In a robotic mower, a carriage with the cutter's motor climbs two upright guide rods, driven by a lead screw midway between them, and this part ties the rods' tops and carries the lift motor, whose screw can push the carriage up or down with 400 N at its peak. From the screw's axis and the tops of four plastic bosses, the rods end 119 mm up and 60 mm to each side, with M4 threads in their ends. The bosses take 4.2 mm thread-forming screws and stand 108 mm to each side, 80 mm ahead and 14 mm behind; the motor has a 12 mm spigot and four M3 threads on a 22 mm square; the carriage reaches 76 mm to each side, and from 86 mm up everything must pass an opening 208 mm wide. Make 2,000 a year.

The part has to step over a moving carriage and come down on four bosses, which a hat section does in one piece. Laser-cut sheet with four bends needs no mould at this volume.

The legs' faces lie 89 and 92 mm from the middle. That leaves 13 mm to the carriage and 12 mm to the opening. The feet turn outward, so their screws can be reached from above.

I use 3.04 mm aluminium. The screw stands near the rear edge. A strip 56 mm wide round it, less the 12.4 mm hole, would alone see 400 × 178 / 4 / 67 = 266 MPa with free ends, over the sheet's yield of about 190 MPa. The whole width of 122 mm would see 105 MPa. The truth lies between, so a stall test must decide.

The rods' holes are 4.5 mm for M4 screws, so the rods can settle before they are tightened.

The part in build123d (millimetres):

```python
"""Lift bridge. Holds the tops of the guide rods and the lift motor.
The origin lies on the ground under the cutter's spindle, and -y points ahead; the lead screw's axis is at y = 66, the bosses' tops at z = 157."""

import math
from build123d import *

CUT_Z = 56
CUT_HIGH = 102
BEND_R = 3.2
GUIDE_X = 60
GUIDE_HIGH = 229
LEAD_Y = 66
BRIDGE_Z = GUIDE_HIGH + 1 + (CUT_HIGH - CUT_Z)
BRIDGE_X, BRIDGE_FOOT, BRIDGE_FOOT_Z, BRIDGE_Y, BRIDGE_T = 92, 24, 157, (-28, 94), 3.04
BRIDGE_SCREWS = [(s * (BRIDGE_X + 16), y) for s in (1, -1) for y in (-14, 80)]
LIFT_MOTOR_PITCH = 22
LIFT_MOTOR_SCREWS = [(x * LIFT_MOTOR_PITCH / 2, LEAD_Y + y * LIFT_MOTOR_PITCH / 2) for x in (-1, 1) for y in (-1, 1)]
UP = (0, 0, 1)


def mitres(line):
    """For each corner of an open line, the step that moves its stretches 1 to their left."""
    left = [((p[1] - q[1]) / math.dist(p, q), (q[0] - p[0]) / math.dist(p, q)) for p, q in zip(line, line[1:])]
    return [((a[0] + b[0]) / (k := 1 + a[0] * b[0] + a[1] * b[1]), (a[1] + b[1]) / k) for a, b in zip([left[0], *left], [*left, left[-1]])]


def inset(line, w):
    return [(x + w * dx, y + w * dy) for (x, y), (dx, dy) in zip(line, mitres(line))]


def outline(plane, corners, radius=0):
    """A closed outline on a plane, with one corner radius, or one for each corner."""
    radii = radius if isinstance(radius, (list, tuple)) else [radius] * len(corners)
    face = Face(Wire.make_polygon([(*p, 0) for p in corners]))
    for p, r in zip(corners, radii):
        if r:
            face = face.fillet_2d(r, [face.vertices().sort_by_distance((*p, 0))[0]])
    return plane * face.outer_wire()


def front_plane(y):
    return Plane.XZ.offset(-y)


def prism(wire, way):
    return Solid.extrude(Face(wire), Vector(way))


def sides(*spots):
    return [(s * p[0], *p[1:]) for p in spots for s in (1, -1)]


def rod(at, d, length, way=UP):
    return Solid.make_cylinder(d / 2, length, Plane(at, z_dir=way))


CUP_GUIDES = sides((GUIDE_X, LEAD_Y))


def folded(side, t, y0, y1):
    """Sheet of thickness t from y0 to y1, bent at BEND_R; side gives the corners (x, z) of its underside, from the middle out."""
    line = [(-x, z) for x, z in side[::-1]] + side
    turns = [(b[0] - a[0]) * (c[1] - b[1]) - (b[1] - a[1]) * (c[0] - b[0]) > 0 for a, b, c in zip(line, line[1:], line[2:])]
    radii = [0, *[BEND_R + t * up for up in turns], 0, 0, *[BEND_R + t * (not up) for up in turns[::-1]], 0]
    return prism(outline(front_plane(y0), [*line, *inset(line, t)[::-1]], radii), (0, y1 - y0, 0))


BRIDGE_HOLES = [(0, LEAD_Y, 12.4), *[(*at, 3.4) for at in LIFT_MOTOR_SCREWS], *[(*at, 4.5) for at in CUP_GUIDES]]
BRIDGE_SIDE, FOOT_HOLE = [(BRIDGE_X - BRIDGE_T, BRIDGE_Z), (BRIDGE_X - BRIDGE_T, BRIDGE_FOOT_Z), (BRIDGE_X + BRIDGE_FOOT, BRIDGE_FOOT_Z)], 4.8

with BuildPart() as bridge:
    add(folded(BRIDGE_SIDE, BRIDGE_T, *BRIDGE_Y))
    add([rod((x, y, BRIDGE_Z), d, BRIDGE_T) for x, y, d in BRIDGE_HOLES] + [rod((*at, BRIDGE_FOOT_Z), FOOT_HOLE, BRIDGE_T) for at in BRIDGE_SCREWS], mode=Mode.SUBTRACT)

result = bridge.part
```
